Foot of a benchtop rotary evaporator, 800 a year. Datum: bench z 0, flask plane y 0, tower axis (0, 169). Feet: 5 mm high.

- Tower: 88 × 86 mm, standing at z 68, with M5 threads at x −37, −15 and 37, y 133 and 205. It carries 60 N at y 0; glass hangs at x −147 and 157.
- Winch: M4 screws at (0, 142) and (0, 196); 56 mm motor centred at y 83, z 48. A 15 mm gas spring passes at (1.5, 169). The rope rises through the deck into the tower at x 22 to 28, y 159 to 179, with leads beside it out to x 39.
- Console: seat z 24, M4 rods at (±30, −186).
- Bath at z 53: nose x 11, half-width 114 at x 150; its slide, 45 mm wide, travels 60 mm along x.
- Hoses: three M8 unions, left side, z 46, 24 mm apart about y 169. Inside, the hoses rise through the deck at x −35 into the tower's duct.
- Mains: inlet at the back, z 24; 230 V supply inside, up to z 45.
- Floor: 1.5 mm steel plate, z 5 to 6.5, closes the electric bay from below. M4 screws at (49, ±90), (−49, −70) and (−49, 115) hold it, and three of the feet.

Hose joints may leak.

One piece has to seat the tower, cover the winch and keep leaking hoses away from 230 V. Sand-cast A356 gives the hood, legs and inner wall together. The shell opens downwards, with 4 mm walls and 1.5° draft. Two places are thicker: the inner wall grows from 4 mm at its foot to 7 at the deck, and the cheeks beside the console are solid, 13 to 14 mm thick and 33 high. The foundry must feed or chill the cheeks, or they will shrink and turn porous.

A cast wall parts off a well on the left that is open to the bench, so leaks run out there and not across the supply.

The head's moment is 60 × 169 = 10,100 N mm. Over 72 mm, with two of the three rear bolts taking it, that is 70 N each, which a 4 mm deck carries. Low bosses under it are spot-faced for the bolt heads.

The top steps with what lies under it: 53 mm over the supply, 68 at the tower, 84 over the motor, whose top is at 76.

Feet under the spine alone would stand at x ±49, well inside the glass on both sides. Three legs carry feet out to x 224 and −151, and the two on the right pass outside the bath. The left foot stands at y 72, so at y 0 the footprint ends at x −125, and the glass on that side hangs 21 mm outside it. Even all 60 N there would tip with only 60 × 21 = 1,260 N mm; the casting's own weight, about 20 N some 130 mm inside, holds against it with 2,600.

The part in CadQuery (millimetres):

```python
"""Base."""

from math import radians, tan
import cadquery as cq

FOOT_H = 5
CAST_WALL = 4
SAND_DRAFT = 1.5
BASE_X, BASE_FRONT, BASE_BACK = 58, -216, 224
SPINE_TOP, PLINTH_TOP, HOOD_TOP, LEG_TOP, GUIDE_TOP = 53, 68, 84, 33, 22
PLINTH_FRONT, NOTCH_Y, NOTCH_X = 44, 76, -14
GUIDE_Y, GUIDE_END = 28, 95
RECESS_X, RECESS_BACK, RECESS_Z = 43, -161, 24
FLOOR_T = 1.5
FLOOR_Z = FOOT_H + FLOOR_T
FLOOR_FEET, WELL_FOOT = [(-49, BASE_FRONT + 9), (49, BASE_FRONT + 9), (49, BASE_BACK - 9)], (-49, BASE_BACK - 9)
LEG_FEET = [(224, -144), (224, 144), (-151, 72)]
FLOOR_SCREWS = [(49, -90), (49, 90), (-49, -70), (-49, 115)]
NIPPLE_Z, NIPPLE_PITCH, INLET_X, INLET_Z = 46, 24, 0, 24
LEAD_HOLE = (0, -182)
TIE_RODS = [(-30, -186), (30, -186)]
TOWER_Y = 169
PORT_X, PORT_Y, RAIL_WALL = 37, 36, -12
DUCT_PORTS = [(x, y) for x in (-PORT_X, RAIL_WALL - 3) for y in (-PORT_Y, PORT_Y)]
COVER_PORTS = [(PORT_X, -PORT_Y), (PORT_X, PORT_Y)]
STRUT_X = 1.5
WINCH_SCREWS = [(0, 142), (0, 196)]
Z = cq.Vector(0, 0, 1)
PITCH = {3: 0.5, 4: 0.7}


def plan(points, inset, radius):
    """A plan, drawn in by inset; corners without a radius of their own take this one."""
    wire = cq.Wire.makePolygon([cq.Vector(p[0], p[1], 0) for p in points], close=True)
    if inset:
        wire = wire.offset2D(-inset, "intersection")[0]
    sketch = cq.Sketch().face(wire)
    for x, y, *own in points:
        r = own[0] if own else radius
        if r:
            sketch = sketch.vertices(cq.selectors.NearestToPointSelector((x, y, 0))).fillet(r).reset()
    return sketch


def oblong(x0, x1, y0, y1, radius=0):
    return plan([(x0, y0), (x1, y0), (x1, y1), (x0, y1)], 0, radius)


def slab(face, z0, z1, draft=0, edge=0, upside_down=False):
    """The face, raised from z0 to z1 with draft and a rounded top edge."""
    part = cq.Workplane("XY", origin=(0, 0, z0)).placeSketch(face).extrude(z1 - z0, taper=draft)
    if edge:
        part = part.faces(">Z").edges().fillet(edge)
    return part.rotate((0, 0, 0), (1, 0, 0), 180) if upside_down else part


def filled(profile):
    """A profile of (r, z) that ends on the axis, closed and revolved about z."""
    return cq.Workplane("XZ").polyline([(0, profile[0][1]), *profile]).close().revolve()


def rod(d, z0, z1, d1=None):
    return filled([(d / 2, z0), ((d1 or d) / 2, z1), (0, z1)])


def put(shape, places):
    return cq.Workplane("XY").pushPoints(places).eachpoint(lambda at: shape.val().moved(at))


def bore(at, along, profile):
    return filled(profile).val().moved(cq.Location(cq.Plane(at, normal=along)))


def hole(at, along, d, depth):
    r = d / 2
    return bore(at, along, [(r, -1), (r, depth), (0, depth + 0.6 * r)])


def tapped(at, along, m, depth):
    r, end = (m - PITCH[m]) / 2, depth + 3 * PITCH[m]
    return bore(at, along, [(m / 2, -1), (m / 2, depth), (r, depth), (r, end), (0, end + 0.6 * r)])


def notch(y):
    return NOTCH_X + (BASE_X - NOTCH_X) * y / NOTCH_Y, y


BATH_NOTCH = [(BASE_X, -NOTCH_Y), (NOTCH_X, 0, 45)]
SPINE = [(-BASE_X, BASE_FRONT), (BASE_X, BASE_FRONT), *BATH_NOTCH, notch(72), (-BASE_X, 72)]
PLINTH = [(-BASE_X, PLINTH_FRONT), notch(PLINTH_FRONT), (BASE_X, NOTCH_Y), (BASE_X, BASE_BACK), (-BASE_X, BASE_BACK)]
HOOD = [(-54, 48), (30, 48), (30, 120), (-54, 120)]
LEG = [(54, 88), (150, 120, 60), (233, 132), (233, 156), (150, 145, 60), (54, 122)]
LEFT_LEG = [(-54, 20), (-54, 110), (-160, 90), (-160, 55)]
WELL = [(-54, 124), (-27, 124), (-27, 137), (-17, 147), (-17, 191), (-27, 201), (-27, 220), (-54, 220)]
BASE_PADS = [(SPINE, SPINE_TOP), (PLINTH, PLINTH_TOP), (HOOD, HOOD_TOP), (LEFT_LEG, LEG_TOP),
             (LEG, LEG_TOP), ([(x, -y, *r) for x, y, *r in LEG[::-1]], LEG_TOP)]
BASE_LEAN = tan(radians(SAND_DRAFT))
NIPPLES = [(-BASE_X + (NIPPLE_Z - FOOT_H) * BASE_LEAN, TOWER_Y + k * NIPPLE_PITCH, NIPPLE_Z) for k in (-1, 0, 1)]
INLET = cq.Plane((INLET_X, BASE_BACK - (INLET_Z - FOOT_H) * BASE_LEAN, INLET_Z), (1, 0, 0), (0, 1, BASE_LEAN))
INLET_SCREWS = [INLET.toWorldCoords((x, 0)) for x in (-20, 20)]
EARTH_SCREW = INLET.toWorldCoords((32, -12))
TOWER_BOLTS = [(x, TOWER_Y + y) for x, y in DUCT_PORTS + COVER_PORTS]
BOLT_BOSS_D, BOLT_BOSS_H, SPOT_FACE_D = 13, 1.5, 10  # the tower's bolts bear on spot faces
BOLT_SEAT = PLINTH_TOP - CAST_WALL
BASE_WINDOWS = [(-42, -22, TOWER_Y - 30, TOWER_Y + 30, 6), (21, 39, TOWER_Y - 16, TOWER_Y + 16, 6)]  # for hoses, rope and the drive's leads
BASE_HOLES = [
    *(tapped((x, y, FLOOR_Z), Z, 4, 10) for x, y in FLOOR_FEET + FLOOR_SCREWS),
    *(tapped((x, y, FOOT_H), Z, 4, 10) for x, y in [*LEG_FEET, WELL_FOOT]),
    *(hole((x, y, PLINTH_TOP), -Z, 5.5, 5) for x, y in TOWER_BOLTS),
    hole((STRUT_X, TOWER_Y, PLINTH_TOP), -Z, 18, 5),
    *(hole((x, y, PLINTH_TOP), -Z, 4.5, 5) for x, y in WINCH_SCREWS),
    *(hole((x, y, RECESS_Z), -Z, 4.5, 5) for x, y in TIE_RODS),
    hole((*LEAD_HOLE, RECESS_Z), -Z, 20, 5),
    hole(EARTH_SCREW, -INLET.zDir, 4.5, 5),
    *(hole(at, (1, 0, -BASE_LEAN), 8.2, 5) for at in NIPPLES),
    *(tapped(at, -INLET.zDir, 3, 5.5) for at in INLET_SCREWS)]


def base_body():
    part = cq.Workplane("XY")
    for points, top in BASE_PADS:
        part = part.union(slab(plan(points, 0, 6), FOOT_H, top, SAND_DRAFT, 2.5))
    part = part.union(slab(oblong(0, GUIDE_END, -GUIDE_Y, GUIDE_Y), FOOT_H, GUIDE_TOP, SAND_DRAFT, 2.5))
    recess = oblong(-RECESS_X - 1, RECESS_X + 1, -RECESS_BACK - 1, 240, 3)
    return part.cut(slab(recess, -SPINE_TOP - 5, -RECESS_Z, SAND_DRAFT, upside_down=True))


def base_room():
    part = cq.Workplane("XY")
    for points, top in BASE_PADS:
        part = part.union(slab(plan(points, CAST_WALL, 5), FOOT_H, top - CAST_WALL, SAND_DRAFT, 2))
    guide = oblong(-10, GUIDE_END + 9, CAST_WALL - GUIDE_Y, GUIDE_Y - CAST_WALL)
    part = part.union(slab(guide, FOOT_H, GUIDE_TOP - CAST_WALL, SAND_DRAFT, 1.5))
    recess = oblong(-70, 70, -RECESS_BACK - CAST_WALL - 1, 230)
    part = part.cut(slab(recess, -SPINE_TOP, CAST_WALL - RECESS_Z, SAND_DRAFT, 3, upside_down=True))
    inlet = oblong(INLET_X - 16, INLET_X + 16, BASE_BACK - 10, BASE_BACK + 5)
    part = part.union(slab(inlet, FOOT_H, INLET_Z + 16, SAND_DRAFT, 2))
    # The hose joints and the duct's mouth lie in a well that is walled off from the electric bay and open to the bench
    wall = plan([(x, -y) for x, y in WELL[::-1]], -CAST_WALL - (PLINTH_TOP - FOOT_H) * BASE_LEAN, 8)
    part = part.cut(slab(wall, -PLINTH_TOP, -FOOT_H, SAND_DRAFT, upside_down=True))
    part = part.union(slab(plan(WELL, 0, 5), FOOT_H, PLINTH_TOP - CAST_WALL, SAND_DRAFT, 2))
    return (
        part
        .cut(put(rod(12.4, FLOOR_Z, HOOD_TOP, 15.4), FLOOR_FEET + FLOOR_SCREWS))
        .cut(put(rod(12.4, FOOT_H, PLINTH_TOP, 14.8), [WELL_FOOT]))
        .cut(put(rod(12, FOOT_H, LEG_TOP, 13), LEG_FEET))
        .cut(put(rod(BOLT_BOSS_D, BOLT_SEAT - BOLT_BOSS_H, BOLT_SEAT, BOLT_BOSS_D + 0.6), TOWER_BOLTS))
    )


part = base_body().cut(base_room())
for window in BASE_WINDOWS:
    part = part.cut(slab(oblong(*window), BOLT_SEAT - BOLT_BOSS_H, PLINTH_TOP + 1))
part = part.cut(put(rod(SPOT_FACE_D, BOLT_SEAT - BOLT_BOSS_H, BOLT_SEAT), TOWER_BOLTS))
for tool in BASE_HOLES:
    part = part.cut(tool)

result = part
```
